- Job: hold the driven axle of a self-steering floor toy and swivel endlessly under its chassis.
- Datum: the vertical drive shaft crosses the axle. z is up, the axle lies along y.
- Axle: 2.0 mm steel. Wheel hubs begin at y = ±10.2.
- Shaft: 3.0 mm from z = 7.1 up. Its bevel gear, 12.5 mm across, ends in a 4.4 mm hub at z = 7.1. The axle's gear reaches y = -7.9.
- Greased acetal bush, 8.9 mm outside: bore 6.33 mm at z = 8.8, tapering to 6.15 mm at z = 17.6.
- Chassis well: 41.5 mm across, flat roof at z = 10.5 with a 9.15 mm hole.
- A cap closes it from below at z = 0. It has seats 4.95 mm across and 0.8 mm deep at x = ±10.5, each with a 2.7 mm hole for a 2.3 × 8 mm tapping screw.
- Load: 110 N downward from a leaning hand. Swivel drag should be small and steady.
- 200,000 a year.

The carrier has to take 110 N from the well's roof to the axle and still turn freely.

- **Process:** moulded ABS, a box open downward with 1.2 mm walls. It ends at the axle's centre line, so the bearings are half bores of 2.2 mm that need no side cores, and the axle drops in from below.
- **Thrust ring:** 16 mm outside and 1.2 mm wide, up to the roof at z = 10.5. Its 56 mm² carry 110 N at 2 MPa, and its width keeps the carrier upright.
- **Neck:** 6 mm at the top, 9 mm long, with the bush's taper, so the play is 0.15 mm all along. A 3.15 mm bore passes the shaft.
- **Width:** 20 mm leaves 0.2 mm to each wheel hub.
- **Bearings:** 55 N on 2 × 1.2 mm is 23 MPa, high for ABS but only while someone leans on the toy.
- **Cap joint:** two 4.8 mm bosses stand 0.8 mm proud, to locate the cap and take its tapping screws.

CAD program (FreeCAD, mm):

```python
"""Turret carrier."""

import math
import FreeCAD as App
import Part
from FreeCAD import Vector

THIN = 1.2
DRAFT, LONG_DRAFT = 1.0, 0.6
PILOT_D = 1.85
BOSS_D = 4.8
RUN_D = 2.2
SHOULDER_D = 3  # the shafts' steps, against which the gears are pressed home
GEAR_PLAY = 0.15  # in the bearings that set the gears' centres
LEAD_IN = 0.3
WELL_Z = 19.5
TYRE_D = 18
AXLE_Z = TYRE_D / 2
CARRIER_R, CARRIER_Y, CARRIER_H, CARRIER_SCREW_X = 15.5, 10, 8.4, 10.5
NECK_D = 6
NECK_Z = 26.4
SPIGOT_H = 0.8
THRUST_RING_D = 16
SIDES = (1, -1)
CARRIER_SCREWS = [(s * CARRIER_SCREW_X, 0) for s in SIDES]
CENTRE = [(0, 0)]


def turned(*points):
    """A closed profile of (radius, z) revolved about z."""
    corners = [Vector(r, 0, z) for r, z in points]
    profile = Part.Face(Part.makePolygon(corners + corners[:1]))
    return profile.revolve(Vector(0, 0, 0), Vector(0, 0, 1), 360)


def posts(places, d, root_z, tip_z):
    """Round bosses, d across at the tip and wider toward the root."""
    height = root_z - tip_z
    root_r = d / 2 + height * math.tan(math.radians(DRAFT))
    return [Part.makeCone(d / 2, root_r, height, Vector(x, y, tip_z)) for x, y in places]


def holes(places, d, mouth_z, end_z, lead_in, angle=0):
    """Holes with a chamfer at the mouth; an angle narrows them toward the end."""
    end_r = d / 2 - (end_z - mouth_z) * math.tan(math.radians(angle))
    pin = turned((0, mouth_z), (d / 2 + lead_in, mouth_z), (d / 2, mouth_z + lead_in), (end_r, end_z), (0, end_z))
    return [pin.translated(Vector(x, y, 0)) for x, y in places]


def pilots(places, mouth_z, end_z):
    """Cored holes for tapping screws."""
    return holes(places, PILOT_D, mouth_z, end_z, LEAD_IN, LONG_DRAFT)


def neck_d(z):
    return NECK_D + 2 * (NECK_Z - z) * math.tan(math.radians(LONG_DRAFT))


def carrier_outline(grow=0, z=0):
    radius, side, blend = CARRIER_R + grow, CARRIER_Y + grow, 2 + grow
    # centre of the corner blend, and its direction from the middle
    y = side - blend
    x = math.sqrt((radius - blend) ** 2 - y ** 2)
    a = math.degrees(math.atan2(y, x))
    up = Vector(0, 0, 1)
    return Part.Wire([
        Part.makeCircle(radius, Vector(0, 0, z), up, -a, a),
        Part.makeCircle(blend, Vector(x, y, z), up, a, 90),
        Part.makeLine(Vector(x, side, z), Vector(-x, side, z)),
        Part.makeCircle(blend, Vector(-x, y, z), up, 90, 180 - a),
        Part.makeCircle(radius, Vector(0, 0, z), up, 180 - a, 180 + a),
        Part.makeCircle(blend, Vector(-x, -y, z), up, 180 + a, 270),
        Part.makeLine(Vector(-x, -side, z), Vector(x, -side, z)),
        Part.makeCircle(blend, Vector(x, -y, z), up, 270, 360 - a),
    ])


def drafted(grow, height):
    """The carrier's outline at z = 0, drawn up to the height and narrowing on the way."""
    inset = height * math.tan(math.radians(DRAFT))
    return Part.makeLoft([carrier_outline(grow), carrier_outline(grow - inset, height)], True, True)


ceiling, ring_top, neck_top, ring_r = CARRIER_H - THIN, WELL_Z - AXLE_Z, NECK_Z - AXLE_Z, THRUST_RING_D / 2

carrier = drafted(0, CARRIER_H).cut(drafted(-THIN, ceiling))
# The greased thrust ring carries the robot's front and keeps the turret upright under the tyres' pull;
# its friction and the tyres' scrub keep the turret from swivelling until an obstacle holds the robot up
ring = turned((ring_r - THIN - 0.1, CARRIER_H), (ring_r + 0.1, CARRIER_H), (ring_r, ring_top), (ring_r - THIN, ring_top))
neck = turned((0, CARRIER_H), (neck_d(AXLE_Z + CARRIER_H) / 2, CARRIER_H), (NECK_D / 2, neck_top - LEAD_IN),
              (NECK_D / 2 - LEAD_IN, neck_top), (0, neck_top))
carrier = carrier.multiFuse([ring, neck] + posts(CARRIER_SCREWS, BOSS_D, ceiling, -SPIGOT_H)).removeSplitter()

cuts = holes(CENTRE, SHOULDER_D + GEAR_PLAY, ceiling, neck_top, LEAD_IN)
cuts += pilots(CARRIER_SCREWS, -SPIGOT_H, ceiling)
cuts.append(Part.makeCylinder(RUN_D / 2, 2 * CARRIER_Y + 1, Vector(0, -CARRIER_Y - 0.5, 0), Vector(0, 1, 0)))
for tool in cuts:
    carrier = carrier.cut(tool)

result = carrier.removeSplitter()
Part.show(result)
```
